Four flat leads carry 110 A through the wall of our tube furnace's heater, each inside a ceramic bush. Please close the space between lead and bush, so that hot air and radiation stay inside.

Measure from the outside of the heater's shell. The bush has a 26 mm bore that runs from 25 mm inside the shell to 8 mm outside it. The lead is a 20 × 5 mm strip, in the middle of the bore when cold. As the heating coil grows, an end lead shifts by up to 4 mm toward one of its flat sides, and nothing may hold it back.

The wire inside runs at 1,250 °C. The lead is still near 180 °C at its cable lug, beyond the bush. It is live at less than 100 V, and the shell is earthed. Keep within the bush's outer end. We need 80 a year.

The filling has to stand the heat, insulate, and yield by 4 mm. Soft ceramic fibre blanket does all three. A rigid plug would trap the lead and load its weld to the coil.

- **Outside:** 25.9 mm, for the 26 mm bore. It is cemented in, flush with the bush's outer end.
- **Opening:** 20.4 × 5.4 mm, which leaves 0.2 mm a side round the lead.
- **Room to yield:** at the strip's edges the bore is √(13² − 10²) − 2.5 = 5.8 mm from the flat side. A 4 mm shift therefore leaves 1.8 mm for the squeezed fibre.
- **Strip behind the lead:** the cemented fibre doesn't follow the lead. A 4 mm shift opens 4 + 0.2 = 4.2 mm along the other flat side, so the packing alone would let hot air and radiation out when the heater is hot. Each packing therefore has a strip of the same blanket, 20 mm wide, 6 mm thick and 10 mm long. The strip goes in first, and is cemented to the flat side that the lead moves away from, in the bore against the packing's inner end. It moves with the lead, and laps the gap by 6 − 4.2 = 1.8 mm. When cold, the bore squeezes its edges by 6 − 5.8 = 0.2 mm.
- **Length:** 19 mm, cut in one piece through the thickness of the blanket.
- **Slit:** 0.5 mm wide, from one narrow end of the opening to the outside. The piece opens there and wraps round the lead.

The outline is cut with an oscillating knife, so 80 a year need no die. A laser would melt the fibre into a hard edge.

The model, in OpenSCAD:

```openscad
// Lead packing.
// Slit, it wraps round the lead. It gives as the lead moves with the coil, and a strip on the lead covers the gap that opens behind.
// z = 0 is its inner end, 11 mm inside the shell's outside; z runs outward.

$fn = 96;

LEAD_W = 20;
LEAD_T = 5;
LEAD_ROOM = 26;
LEAD_PACKING_L = 19;
SLIT = 0.5;
STRIP_T = 6;
STRIP_L = 10;
eps = 0.01;

module lead_packing() {
    linear_extrude(LEAD_PACKING_L)
        difference() {
            circle(d = LEAD_ROOM - 0.1);
            square([LEAD_W + 0.4, LEAD_T + 0.4], center = true);
            translate([0, -SLIT / 2])
                square([LEAD_ROOM, SLIT]);
        }
}

// Cemented to the flat side that the lead moves away from. It slides on the packing's inner end, and eps keeps the two apart.
module lead_strip() {
    translate([-LEAD_W / 2, LEAD_T / 2, -STRIP_L - eps])
        cube([LEAD_W, STRIP_T, STRIP_L]);
}

lead_strip();
lead_packing();
```
